A palletizing robot's cast base rests on four pads, one at each corner of a welded steel stand, and this part is that pad. Measured from the robot's turning axis, the base's round machined sole is 135 mm across and centred at (248, 248) mm. Two M16 studs stand at (215, 290) and (290, 215), at two of the corners a 12 mm dowel at (229, 229), and an M8 jacking screw presses down at (262, 262). Below lies the stand's 20 mm steel top, 720 mm square with a 420 mm hole in its middle. When the arm brakes hard at full reach, one corner is pulled up with about 16 kN. The four pads must end up in one plane although welding warps the stand. The hall is dry and dusty; 1,200 are needed a year.

The pad has to carry the sole, hold two studs and still be machinable after the stand has warped. I cut it from S235 plate by laser, because it welds to the stand's top without trouble. It stands proud of that top, so only four small faces are milled level, not the whole frame. The blank is 25 mm plate, and 5 mm comes off after welding, down to the 20 mm drawn. A 20 mm blank would have nothing to spare: each millimetre milled off it would cost the studs a millimetre of thread.

At 145 mm square, centred at (250, 250), it carries the whole 135 mm sole. The 20 mm thickness gives each M16 stud about 19 mm of thread. At 8 kN a stud, the pull is 8,000 / 157 = 51 MPa in the stud.

The stud holes and the 12 mm dowel hole are drilled to the base's template after welding, so they match the casting. The corners have a 50 mm radius, which still leaves 20 mm of steel outside each stud hole.

The model, in OpenSCAD:

```openscad
// Stand pad. The origin is the middle of its underside, 250 mm from the robot's turning axis along both X and Y.

$fn = 192;

PAD_W = 145;
PAD_T = 20;  // finished thickness: cut from 25 mm plate, and milled level after welding
PAD_AT = 250;
PAD_R = 50;
BASE_DOWEL_AT = 229;
BASE_DOWEL_D = 12;
STUD_NEAR = 215;
STUD_FAR = 290;
STUDS = [[STUD_NEAR, STUD_FAR], [STUD_FAR, STUD_NEAR]];
eps = 0.01;

module holes(d, spots, z0, z1) {
    for (p = spots)
        translate([p[0], p[1], z0 - eps])
            cylinder(d = d, h = z1 - z0 + 2 * eps);
}

PAD_STUDS = [for (p = STUDS) [p[0] - PAD_AT, p[1] - PAD_AT]];
PAD_DOWEL = [[BASE_DOWEL_AT - PAD_AT, BASE_DOWEL_AT - PAD_AT]];

module pad() {
    difference() {
        linear_extrude(height = PAD_T)
            offset(r = PAD_R)
                square(PAD_W - 2 * PAD_R, center = true);
        holes(16, PAD_STUDS, 0, PAD_T);
        holes(BASE_DOWEL_D, PAD_DOWEL, 0, PAD_T);
    }
}

pad();
```
